This block guides the sliding dog that ends a robot's slew travel, and takes the blow when the robot overruns. It sits on a machined iron face; take the middle of that face as datum, y along the dog's travel.

The dog has a foot 45 wide, 24 high and 60 long, and a post 22 wide that rises to 122 mm. It must slide 73 mm each way from the middle and must not lift out. At each end it meets a polyurethane buffer, 40 wide, 20 high and 24 long, its upright edges rounded 4 mm, glued into your part. The worst blow is 160 kN along y, either way.

A steel tab sweeps over the block with its underside 42 mm above the face. It is 25 mm thick and strikes the dog's post, so the blow comes in about 54.5 mm above the face. The iron pad is 116 × 312 mm, with solid metal for threads. Grease and dust are about. 600 a year.

The dog's foot has to be captive, so the block is a bar with a T-slot open to the iron below. I mill it from quenched and tempered 42CrMo4, 104 × 300 × 38 mm, which leaves 4 mm under the tab.

The lower slot is 47 wide and 24.3 deep. Its length is 2 × (73 + 30 + 24) = 254 mm: travel, half the dog and a buffer at each end. A 23 mm slot above lets the post through and leaves lips 13.7 mm thick over the foot. The end walls are 23 mm thick; 160 kN shears them at about 160,000 / (2 × 23 × 38) = 92 MPa and, spread over the 47 mm between their roots, bends them at about 190 MPa, well below the steel's yield of 650 MPa.

The tab strikes about 40 mm above the middle of the buffer, which is glued in close under the lips, so the blow also tips the dog. The foot, 60 long, resists this over a lever of about 40 mm and lifts the two lips with about 160 kN. With 80 kN on each, 6.5 mm out from its root and spread over 43 mm, they bend at about 80,000 × 6.5 / (43 × 13.7² / 6) = 390 MPa. Normalized C45 yields at about 305 MPa, so lips of it would be too weak by more than a quarter. Even quenched and tempered, C45 this thick is only sure of about 370 MPa, which is still too little. That is why I take 42CrMo4: quenched and tempered, it yields at 650 MPa or more at this thickness, over 1.6 times the stress in the lips. The bar is bought in that state and milled so, and no later hardening warps the slots.

Eight M12 screws, sunk 12 mm, hold by friction with about 54 kN. The lift on the lips takes up to 160 kN off their clamping and so, at a friction of 0.15, 24 kN off this hold, which leaves 30 kN. Two Ø16 dowels beside the slot take the other 130 kN at 323 MPa, which is too much for plain steel pins, so I use hardened ones, ISO 8734. The screws at the struck end carry most of the lift, and this joint has to be tested. Slots are milled from below, then the top is faced and counterbored, and the dowel holes are reamed together with those in the iron. The block is blackened against rust.

CAD program (CadQuery, mm):

```python
"""Stop block, of 42CrMo4, quenched and tempered to a yield of at least 650 MPa."""

import cadquery as cq


def grid(x, y):
    return [(x, y), (-x, y), (-x, -y), (x, -y)]


CLEAR = {3: 3.4, 4: 4.5, 5: 5.5, 6: 6.6, 8: 9, 10: 11, 12: 13.5, 16: 17.5, 20: 22}
COUNTERBORE = {4: 8, 6: 11, 8: 15, 10: 18, 12: 20, 16: 26, 20: 33}

STOP_BLOCK = (104, 300, 38)
STOP_SCREWS = grid(38, 104) + grid(38, 132)
STOP_DOWELS = [(38, 0), (-38, 0)]
STOP_DOWEL = 16  # hardened pins
DOG_POST = 22
DOG_FOOT = (45, 24)
DOG_LONG = 60
DOG_TRAVEL = 73
BUFFER_BLOCK = (40, 20, 24)  # wide, high, long
STOP_SUNK, STOP_CORNER = 12, 8
SLOT_END = DOG_TRAVEL + DOG_LONG / 2 + BUFFER_BLOCK[2]
STOP_SLOTS = [(DOG_POST + 1, 2 * SLOT_END - 8, STOP_BLOCK[2], 8), (DOG_FOOT[0] + 2, 2 * SLOT_END, DOG_FOOT[1] + 0.3, 6)]  # wide, long, deep from below, corner

block = cq.Workplane("XY").rect(*STOP_BLOCK[:2]).extrude(STOP_BLOCK[2]).edges("|Z").fillet(STOP_CORNER)
for wide, long, deep, corner in STOP_SLOTS:
    block = block.cut(cq.Workplane("XY").rect(wide, long).extrude(deep).edges("|Z").fillet(corner))

result = (
    block.faces(">Z")
    .workplane(origin=(0, 0, 0))
    .pushPoints(STOP_SCREWS)
    .cboreHole(CLEAR[12], COUNTERBORE[12], STOP_SUNK)
    .faces(">Z")
    .workplane(origin=(0, 0, 0))
    .pushPoints(STOP_DOWELS)
    .hole(STOP_DOWEL)
)
```
